Above a mower's blade disc, a plate keeps clippings off the motor and carries the blade guard.

Datum: disc axis; z = 0 at the underside of the motor's cup, up positive.

- Cup: radius 28.6 mm. M4 threads on 18 mm radius every 60 degrees; those at 60, 180 and 300 hold button heads 7.6 mm wide.
- The guard's three posts meet the plate at z -3, at (-87, 52), (-86, 86), (67, 84), with 3.9 mm screws. Its strut presses at (76, 57 to 76).
- The disc turns at 2,800 rpm. Its ring, 30 to 32.5 mm in radius, reaches z -5; its hub, 8 mm in radius, z -0.7; the hub's flange, 22 mm in radius, z -7.7.
- Ceiling: z 10, but 8.5 beyond x 60 between y -30 and 22. Two round sockets, 6.9 mm in radius, hang from it to z 3 at (40, -30) and (-50, -5).
- A driver must reach screws at (4, 59.5) and (-92, 22).
- Load: 100 N upward on the guard.
- 20,000 a year.

The guard's far post stands 122 mm from the axis, so 100 N there tries to bend the plate up round the cup. A flat 3 mm plate would be too soft. I use PP-GF30 and put ribs, 2.4 mm thick, on top, which make the section 11.5 mm deep. They run from a ring round the cup to the posts and the strut, and from one of these to the next. Their tops at z 8.5 leave 1.5 mm to the ceiling, and they pass beside its sockets with 2.8 mm to spare.

The ring fits round the cup with 0.3 mm of play. The plate's screws have only 0.25 mm in their 4.5 mm holes, so they take the side loads before the ring does. Three M4 screws hold the plate, and three larger holes clear the heads of the motor's screws.

Below, a second ring of 28 mm radius dips inside the disc's ring. They overlap by 2.7 mm without touching, so clippings must turn twice to reach the shaft. Two 13 mm holes let the driver through; one breaks out of the plate's edge. All of it moulds without slides.

The part in build123d (millimetres):

```python
"""Shield. The brief's datum lies at (-182, 96, 83) here; the axes point the same way."""

import math
from build123d import *

WALL = 3.0
RIB = 2.2
DRAFT = 1.0
RIB_DRAFT = 0.6
GAP = 0.3  # between neighbouring mouldings
PILOT = 3.1
BOSS_R = 4.2
TALL_EARS = [(-338, -109.7, 80), (-267, -121.8, 80), (-140, -130.5, 90), (-330, 101.8, 281), (-274, 118, 319)]  # screws of the housing: x, y and a direction that this part doesn't use
WELL_EAR = (-178, 155.5, 270)  # another of the housing's screws, over the disc; it is reached with guard and disc off
CUTTER = (-182, 96)
DISC_CENTRE_Z = 66.3
HUB_FLANGE = 6
HUB_Z = DISC_CENTRE_Z + WALL
SHIELD_Z = 80
MOTOR_BOLT_R = 18
CUP_R = 28.6
SHIELD = [(-280, 134, 8), (-246, 80, 40), (-225, 30, 45), (-140, 30, 45), (-104, 100, 30), (-104, 190, 8), (-280, 190, 8)]
SHIELD_RIB_Z = 91.5
GUARD_POSTS = [(-269, 148), (-268, 182), (-115, 180)]
GUARD_STRUT = [(-105.8, 153), (-105.8, 172)]  # props the guard's rear edge against the shield, behind the blades' circle


def polar(centre, r, angle):
    return centre[0] + r * math.cos(math.radians(angle)), centre[1] + r * math.sin(math.radians(angle))


def heading(a, b):
    """The direction from a to b in plan, in degrees."""
    return math.degrees(math.atan2(b[1] - a[1], b[0] - a[0]))


def rise(run, angle):
    return run * math.tan(math.radians(angle))


def rectangle(centre, size, r=0.0):
    return [(centre[0] + a * size[0] / 2, centre[1] + b * size[1] / 2, r) for a, b in ((-1, -1), (1, -1), (1, 1), (-1, 1))]


def outline(corners, z=0.0, inset=0.0):
    """The closed outline through corners (x, y, radius) at height z, drawn in by inset."""
    points = [Vector(x, y, z) for x, y, _ in corners]
    turning = math.copysign(1, sum(a.X * b.Y - b.X * a.Y for a, b in zip(points, points[1:] + points[:1])))
    bends = []
    for k, (point, (_, _, r)) in enumerate(zip(points, corners)):
        come, go = (point - points[k - 1]).normalized(), (points[(k + 1) % len(points)] - point).normalized()
        angle = math.atan2(come.cross(go).Z, come.dot(go))
        left = Vector(-(come + go).Y, (come + go).X, 0).normalized()
        corner = point + left * (turning * inset / math.cos(angle / 2))
        r = r and max(r - inset * turning * math.copysign(1, angle), 0.4)
        reach = r * math.tan(abs(angle) / 2)
        bends.append((corner - come * reach, corner + left * math.copysign(r / math.cos(angle / 2) - r, angle), corner + go * reach, r))
    edges = []
    for (start, middle, end, r), after in zip(bends, bends[1:] + bends[:1]):
        if r:
            edges.append(Edge.make_three_point_arc(start, middle, end))
        edges.append(Edge.make_line(end, after[0]))
    return Wire(edges)


def stepped(corners, levels):
    """A solid through one plan at several levels (z, inset)."""
    return Solid.make_loft([outline(corners, z, inset) for z, inset in levels], ruled=True)


def tapered(corners, z0, z1, draft=DRAFT, inset=0.0):
    """A drafted prism: the plan, drawn in by inset, lies at z0 and narrows toward z1."""
    if not draft:
        return Solid.extrude(Face(outline(corners, z0, inset)), (0, 0, z1 - z0))
    return stepped(corners, [(z0, inset), (z1, inset + rise(abs(z1 - z0), draft))])


def turned(profile, at=(0, 0, 0), inset=0.0):
    """A profile (r, z) or (r, z, radius), revolved about the upright through at."""
    corners = [(*p, 0)[:3] for p in profile]
    return Pos(*at) * Solid.revolve(Plane.XZ * Face(outline(corners, 0, inset)), 360, Axis.Z)


def post(at, r, z0, z1, draft=RIB_DRAFT):
    """A round post or hole of radius r at z0, narrowing toward z1."""
    return turned([(0, z0), (r, z0), (r - rise(abs(z1 - z0), draft), z1), (0, z1)], at[:2])


def boss(at, tip, root, r=BOSS_R):
    """A screw boss of radius r at its tip, widening toward its root."""
    return post(at, r, tip, root, -RIB_DRAFT)


def pilot(at, mouth, floor, d=PILOT, draft=RIB_DRAFT, lead=0.4):
    """A cored hole with a lead-in at its mouth."""
    way, r = math.copysign(1, floor - mouth), d / 2
    return turned([(0, mouth - way * 0.2), (r + lead + 0.2, mouth - way * 0.2), (r, mouth + way * lead), (r - rise(abs(floor - mouth) - lead, draft), floor), (0, floor)], at[:2])


def hole(at, d, z0, z1):
    return post(at, d / 2, z0, z1, 0)


def rib(a, b, root, tip, thick=RIB):
    """A drafted rib from a to b in plan, of that thickness at its root."""
    along = Vector(b[0] - a[0], b[1] - a[1])
    plan = rectangle((along.length / 2, 0), (along.length, thick))
    return Pos(*a[:2]) * Rot(0, 0, math.degrees(math.atan2(along.Y, along.X))) * tapered(plan, root, tip, RIB_DRAFT)


top = SHIELD_Z + WALL
with BuildPart() as shield:
    add(tapered(SHIELD, SHIELD_Z, top))
    add(turned([(CUP_R + GAP, top), (CUP_R + 3, top), (CUP_R + 2.85, SHIELD_RIB_Z), (CUP_R + 0.55, SHIELD_RIB_Z)], CUTTER))
    add(turned([(25.5, SHIELD_Z), (28, SHIELD_Z), (27.8, HUB_Z + HUB_FLANGE), (25.7, HUB_Z + HUB_FLANGE)], CUTTER))
    add([boss(at, SHIELD_RIB_Z, top) for at in GUARD_POSTS])
    # Ribs run from the cup's ring to the guard's posts and strut, and from one of these to the next
    feet = [*GUARD_POSTS, (GUARD_STRUT[0][0] - 1, GUARD_STRUT[0][1])]
    spokes = [(polar(CUTTER, CUP_R + 1.8, heading(CUTTER, at) + turn), at) for at, turn in zip(feet, (60, -15, 15, -60))]
    spokes += [(polar(CUTTER, CUP_R + 1.8, heading(CUTTER, at)), at) for at in (feet[0], feet[3])]
    add([rib(a, b, top, SHIELD_RIB_Z, 2.4) for a, b in (*spokes, *zip(feet, feet[1:]))])
    add([pilot(at, SHIELD_Z, top + 10) for at in GUARD_POSTS] + [hole(CUTTER, 20, SHIELD_Z - 1, top + 1)], mode=Mode.SUBTRACT)
    add([hole(ear, 13, SHIELD_Z - 1, top + 1) for ear in (TALL_EARS[-1], WELL_EAR)], mode=Mode.SUBTRACT)  # these let a driver through to the housing's screws
    add([hole(polar(CUTTER, MOTOR_BOLT_R, a), 8.6 if a % 120 else 4.5, SHIELD_Z - 1, top + 1) for a in range(0, 360, 60)], mode=Mode.SUBTRACT)

result = shield.part
```
